We need the structural frame of a four-rotor drone, 300 a year. The datum is its centre.

- Motors: 140 mm out on the diagonals. Each has a 26 mm face, four M3 screws on a 19 mm circle at 45° to the arm, and needs a 9 mm centre relief. A nacelle clips round a 28 mm disc there.
- Fairings 8.4 mm wide lie ahead of the arms and behind them.
- Body shells, 67 mm square, clamp on both faces: M3 at (±27, ±15.5), 3 mm dowels at (16, 28.5) and (−16, −28.5).
- Tray and heat sink: M3 at (±12.5, ±12.5). Circuit boards: M3 on the x and y axes, 21.6 mm out.
- Passing through: a 25 mm capacitor bank at the centre, two 6.3 mm leads at (24.5, ±6.5), and a flat bundle 12.6 x 2.4 mm at x = −28.3, long side along y.

Each rotor pushes up to 16.5 N square to the frame. The electronics put 12 W into its middle.

The frame has to be stiff at the motors and carry heat away from the middle. Carbon plate would be lighter but spreads heat poorly, so I use 7075-T6, 6 mm thick.

Arms 8 mm wide stay hidden between the fairings. At the root, 96 mm in from the motor, 16.5 N makes 1.58 N m. On 48 mm³ that is 33 MPa, with about 0.5 mm of bend at the motor, so strength is ample and stiffness sets the thickness.

Everything is a flat outline with through holes, so a router cuts it from plate in one set-up, and it is then anodised. Inside corners at the arm roots and pads have a 2.5 mm radius, which suits the cutter and eases the stress. Screw holes are 3.4 mm; the dowel holes are 3 mm for a drive fit. A router doesn't hold that fit, and anodising closes a hole by about 0.01 mm, so these two are cut at 2.9 mm and reamed to 3H7 after anodising, for m6 dowels. The centre hole is 27 mm, 1 mm clear all round the capacitors, and still leaves 2.5 mm of metal to the tray screws.

The model, in build123d:

```python
"""Cross frame. The origin is at its centre in plan, but on its rear face; +z points ahead."""

import math
from build123d import *

FRAME_T = 6
BODY = 67
ARM = 140  # fuselage axis to rotor axis
ARM_W = 8
ARM_ANGLES = (45, 135, 225, 315)
ARM_ROOT_R = 2.5
PAD_D, PAD_RELIEF_D = 28, 9
M3_CLEAR = 3.4
SHELL_BOLT = (27, 15.5)
DOWELS = [(16, 28.5), (-16, -28.5)]
DOWEL_D = 3
MOTOR_PCD = 19  # the standard motor face: 4 x M3 on a 19 mm circle
STACK_PITCH = 30.5  # the standard stack: M3 on a 30.5 mm square
STACK_R = STACK_PITCH / math.sqrt(2)
MAIN_LEAD = (24.5, 6.5)
MAIN_WAY_D, CAPACITOR_WAY_D = 6.5, 27
SIGNAL_X, SIGNAL_SLOT = -28.3, (16, 4.6)
TRAY_LEG = 12.5


def corners(x, y):
    return [(x, y), (-x, y), (-x, -y), (x, -y)]


with BuildPart() as frame:
    with BuildSketch() as outline:
        Rectangle(BODY, BODY)
        for angle in ARM_ANGLES[:2]:
            Rectangle(2 * ARM, ARM_W, rotation=angle)
        with PolarLocations(ARM, 4, ARM_ANGLES[0]):
            Circle(PAD_D / 2)
        fillet([v for v in outline.vertices() if Vector(v).length < ARM - PAD_D / 4], ARM_ROOT_R)
        with PolarLocations(ARM, 4, ARM_ANGLES[0]):
            Circle(PAD_RELIEF_D / 2, mode=Mode.SUBTRACT)
            with PolarLocations(MOTOR_PCD / 2, 4, 45):
                Circle(M3_CLEAR / 2, mode=Mode.SUBTRACT)
        with Locations(*corners(*SHELL_BOLT), *corners(TRAY_LEG, TRAY_LEG), *PolarLocations(STACK_R, 4)):
            Circle(M3_CLEAR / 2, mode=Mode.SUBTRACT)
        with Locations(*DOWELS):
            Circle(DOWEL_D / 2, mode=Mode.SUBTRACT)
        Circle(CAPACITOR_WAY_D / 2, mode=Mode.SUBTRACT)  # ways for capacitor, main lead and signal leads
        with Locations(MAIN_LEAD, (MAIN_LEAD[0], -MAIN_LEAD[1])):
            Circle(MAIN_WAY_D / 2, mode=Mode.SUBTRACT)
        with Locations((SIGNAL_X, 0)):
            SlotOverall(*SIGNAL_SLOT, rotation=90, mode=Mode.SUBTRACT)
    extrude(amount=FRAME_T)

result = frame.part
```
